Please design the bottom panel of a small indoor robot car, 1,000 a year. Datum is the panel's centre, x forward, y left, in mm.

It lies inside a wall ring measuring 239 x 138 inside, corners R18. All screws are M3, from below:
- wall, at (±44, ±59.5) and (±110, ±32); these nuts are placed by welding and may be a few tenths off
- front motor brackets, at (63, ±53.5), (89, ±53.5) and (76, ±39.5)
- rear axle support, at (-99, ±6) and (-59, ±6)
- camera bracket, at (108.9, ±9); it is shifted to centre the lens before tightening
- battery hatch, at (-18, ±45.5) and (26, ±45.5), with its threads in your panel.

The battery comes up through the panel, centred on (4, 0). It needs 61 x 75, and its strap 92 x 24, x first.

The rear axle support pushes up with 40 N.

The panel carries 40 N at the rear between wall screws 119 mm apart, so bending there sets the thickness. Behind the battery opening about 69 mm of width is left beside the screw holes. In 2 mm sheet that gives 40 x 119 / 4 / 45.8 = 26 MPa, which aluminium 5052 takes easily, and a bend of about 0.4 mm. Sheet of 1 mm would bend eight times as far.

It is flat, so it is laser-cut, deburred and powder coated, with no tool. The outline is 238 x 137 mm with R17.5 corners, which leaves 0.5 mm to the wall all round.

The opening is a 64 x 78 mm rectangle crossed by a 95 x 27 mm one, so battery and strap pass with 1.5 mm on each side and no more metal is lost than needed.

Holes come in three sizes. Wall and camera screws get 4 mm, to absorb the weld's scatter and let the lens be centred. Brackets and axle support get 3.4 mm. The four hatch holes are 4.2 mm, for self-clinching nuts.

The part in FreeCAD (millimetres):

```python
"""Floor plate."""

import FreeCAD as App
import Part
from FreeCAD import Vector

SIDES = (-1, 1)  # right, left
CLEAR = {2: 2.4, 2.5: 2.9, 3: 3.4, 4: 4.5}  # clearance holes, ISO 273 medium
WIDE_HOLE = 4  # for an M3 whose nut is placed by a weld, or is shifted before tightening
CLINCH = {3: (4.2, 6.3, 1.5), 4: (5.4, 7.9, 2)}  # self-clinching nuts: hole, body, height
SHEET = 2  # thickness of the panel, the wall and the battery's strap
BODY_L = 243
BODY_W = 142
CORNER_R = 20
PANEL_GAP = 0.5  # between the panel and the wall, all round
LUG_HOLE = 9.5
SCREW_X, SCREW_Y = BODY_L / 2 - SHEET - LUG_HOLE, BODY_W / 2 - SHEET - LUG_HOLE
FLOOR_SCREW_X, FLOOR_SCREW_Y = 44, 32
FLOOR_SCREWS = [(e * FLOOR_SCREW_X, s * SCREW_Y) for e in SIDES for s in SIDES] + [(e * SCREW_X, s * FLOOR_SCREW_Y) for e in SIDES for s in SIDES]
FRONT_X, WHEELBASE = 76, 155
REAR_X = FRONT_X - WHEELBASE
MOTOR_Y = 63.5
BRACKET_HOLES = [(-13, 12), (13, 12), (0, 26)]  # along the robot, and inward from the outer face
SADDLE_HOLES = (40, 12)
BATTERY_X = 4
STRAP_W = 24
STRAP_INSIDE = 57
STRAP_L = 92
HATCH_SCREWS = (44, 91)
LIP_Y = 35.5
OPENING_PLAY = 1.5
LENS_L = 17
PCB_T = 1.6
SMALL_POST_L = 5
CAMERA_X = BODY_L / 2 - LENS_L - PCB_T
CAMERA_BRACKET_X = CAMERA_X - SMALL_POST_L - SHEET
CAMERA_BRACKET_HOLES = (13, 9)


def rounded_rectangle(length, width, radius, x=0):
    dx, dy = length / 2 - radius, width / 2 - radius
    corners = [(dx, dy, 0), (-dx, dy, 90), (-dx, -dy, 180), (dx, -dy, 270)]
    arcs = [Part.makeCircle(radius, Vector(x + cx, cy, 0), Vector(0, 0, 1), a, a + 90) for cx, cy, a in corners]
    edges = []
    for arc, following in zip(arcs, arcs[1:] + arcs[:1]):
        start = arc.valueAt(arc.LastParameter)
        end = following.valueAt(following.FirstParameter)
        edges += [arc, Part.makeLine(start, end)]
    return Part.Face(Part.Wire(edges))


def panel_outline():
    inset = SHEET + PANEL_GAP
    return rounded_rectangle(BODY_L - 2 * inset, BODY_W - 2 * inset, CORNER_R - inset)


def holes(places, diameter):
    return [Part.makeCylinder(diameter / 2, SHEET, Vector(x, y, 0)) for x, y in places]


BRACKET_SCREWS = [(FRONT_X + x, s * (MOTOR_Y + SHEET - inward)) for s in SIDES for x, inward in BRACKET_HOLES]
CAMERA_SCREWS = [(CAMERA_BRACKET_X + CAMERA_BRACKET_HOLES[0], s * CAMERA_BRACKET_HOLES[1]) for s in SIDES]
SADDLE_SCREWS = [(REAR_X + e * SADDLE_HOLES[0] / 2, s * SADDLE_HOLES[1] / 2) for e in SIDES for s in SIDES]
HATCH_HOLES = [(BATTERY_X + e * HATCH_SCREWS[0] / 2, s * HATCH_SCREWS[1] / 2) for e in SIDES for s in SIDES]

up = Vector(0, 0, SHEET)
floor = panel_outline().extrude(up)

# battery and strap come up through here
floor = floor.cut(rounded_rectangle(STRAP_INSIDE + 2 * (SHEET + OPENING_PLAY), 2 * (LIP_Y + SHEET + OPENING_PLAY), 3, BATTERY_X).extrude(up))
floor = floor.cut(rounded_rectangle(STRAP_L + 2 * OPENING_PLAY, STRAP_W + 2 * OPENING_PLAY, 2, BATTERY_X).extrude(up))

cutters = holes(FLOOR_SCREWS + CAMERA_SCREWS, WIDE_HOLE)  # the camera is centred in its opening before it is screwed down
cutters += holes(BRACKET_SCREWS + SADDLE_SCREWS, CLEAR[3])
cutters += holes(HATCH_HOLES, CLINCH[3][0])
floor = floor.cut(cutters).removeSplitter()

result = floor
Part.show(result)
```
